A 40 mm long rotor core is to be stacked from sheets that carry sixteen arc magnets, in two rows of eight, and pass 5.73 N m to the shaft. The shaft's seat is 18.06 mm with a keyway 3 mm wide whose floor lies 7.8 mm from the axis; the magnets have a 17.52 mm inner radius, are 3.3 mm thick and span 41°, and the second row must stand 7.5° round from the first, with the keyway midway between them. At 80 sheets a motor and 5,000 motors, that makes 400,000 sheets a year.

At 400,000 a year this is a stamping in 0.5 mm M400-50A. Bore and outline are cut in one stroke of a compound die, so they run true to each other.

The sheet is a 35 mm disc with an 18 mm bore. A tongue 2.9 mm wide reaches in to 8 mm from the axis and runs in the keyway, 0.2 mm above its floor, so the angle does not depend on the press fit alone.

Eight nibs on the rim, 1.1 mm wide and 0.8 mm high, space the magnets. The gap between two magnets is 4°, or 1.2 mm at this radius, so each nib has about 0.06 mm on either side.

The nibs stand 3.75° off the tongue's line. Turn the sheet over and they stand 3.75° off the other way, which gives the 7.5° between the rows. Forty sheets go on one way up and forty the other, and no second die is needed.

CAD program (CadQuery, mm):

```python
"""Rotor lamination. Nibs space the magnets. They stand half the skew off the tongue, so that the second row's laminations are the same ones turned over"""

import cadquery as cq

SHEET = 0.5
CORE_D = 35
CORE_BORE = 18
POLES = 8
SKEW = 7.5
NIB_W, NIB_H = 1.1, 0.8  # between the magnets
TONGUE_W = 2.9
TONGUE_R = 8

nib = (
    cq.Workplane("XY")
    .box(2 * NIB_H, NIB_W, SHEET, centered=(True, True, False))
    .edges("|Z")
    .fillet(0.25)
)
nibs = (
    cq.Workplane("XY")
    .polarArray(CORE_D / 2, SKEW / 2, 360, POLES)
    .eachpoint(lambda loc: nib.val().moved(loc))
)

tongue = (
    cq.Workplane("XY")
    .box(TONGUE_W, 3, SHEET, centered=(True, False, False))
    .edges("|Z")
    .fillet(0.25)
    .translate((0, TONGUE_R, 0))
)

result = (
    cq.Workplane("XY")
    .circle(CORE_D / 2)
    .circle(CORE_BORE / 2)
    .extrude(SHEET)
    .union(nibs)
    .union(tongue)
)
```
